- Two of these stand on a deck and lead a stiff 6 mm camera cable into a feed unit, one on each side of it.
- Datum: the deck. The cable's axis runs 6 mm above it. The rollers' axes are 28 mm apart, with the cable midway.
- Each turns on a shoulder screw: shoulder 6 mm across and 10 mm long from the deck, head 10 mm across and 4.5 mm high.
- The nearest screw head on the deck begins 9.9 mm from the roller's axis.
- Side load up to 40 N, cable speed about 40 mm/s, both directions.
- Damp and dust, no regular greasing.
- 24 a year.

At 40 mm/s and 40 N a ball bearing is not needed. The roller is turned from acetal (POM) and reamed to 6.05 mm, and runs straight on the screw's shoulder. On the 8.5 mm of bore between its chamfers the pressure is 40 / (6 × 8.5) = 0.8 MPa.

The pressure is low, but aluminium would miss the need to run without regular greasing: bare and dry on the screw's stainless steel it galls, and damp and dust make that worse. Acetal runs dry on steel, does not corrode and carries 0.8 MPa easily. It shrinks more than steel in the cold, but 40 °C below the workshop's warmth that takes only 0.03 mm of the 0.05 mm of play on the shoulder, so the roller still turns.

At 17 mm across it clears the nearby screw head by 1.4 mm. The pair leaves an 11 mm gap, so the 6 mm cable passes freely and touches a roller only when it comes in off line.

The height of 12 mm puts the cable at mid-height. That is taller than the shoulder, so the top is counterbored to 10.5 mm for the screw's head. The bore left under the head is 9.7 mm long, which gives 0.3 mm of end play on the 10 mm shoulder: the screw can be tightened fully and the roller still turns. Both rims have a 0.6 mm chamfer so that they do not cut the cable's jacket.

The model, in CadQuery:

```python
"""Guide roller, of acetal: it runs dry on its screw."""

import cadquery as cq

LEAD = 0.6  # lead-in of seats and shaft ends
GUIDE_ROLLER_D = 17
GUIDE_ROLLER_H = 12
GUIDE_PIN_L = 10

part = (
    cq.Workplane("XY")
    .circle(GUIDE_ROLLER_D / 2)
    .extrude(GUIDE_ROLLER_H)
    .faces(">Z")
    .workplane()
    .cboreHole(6.05, 10.5, GUIDE_ROLLER_H - GUIDE_PIN_L + 0.3)
)

# both ends, then the mouth of the bore in the counterbore's floor
part = part.faces("<Z or >Z").edges().chamfer(LEAD)
part = part.faces("|Z").faces(">Z[-2]").edges(cq.selectors.RadiusNthSelector(0)).chamfer(LEAD)

result = part
```
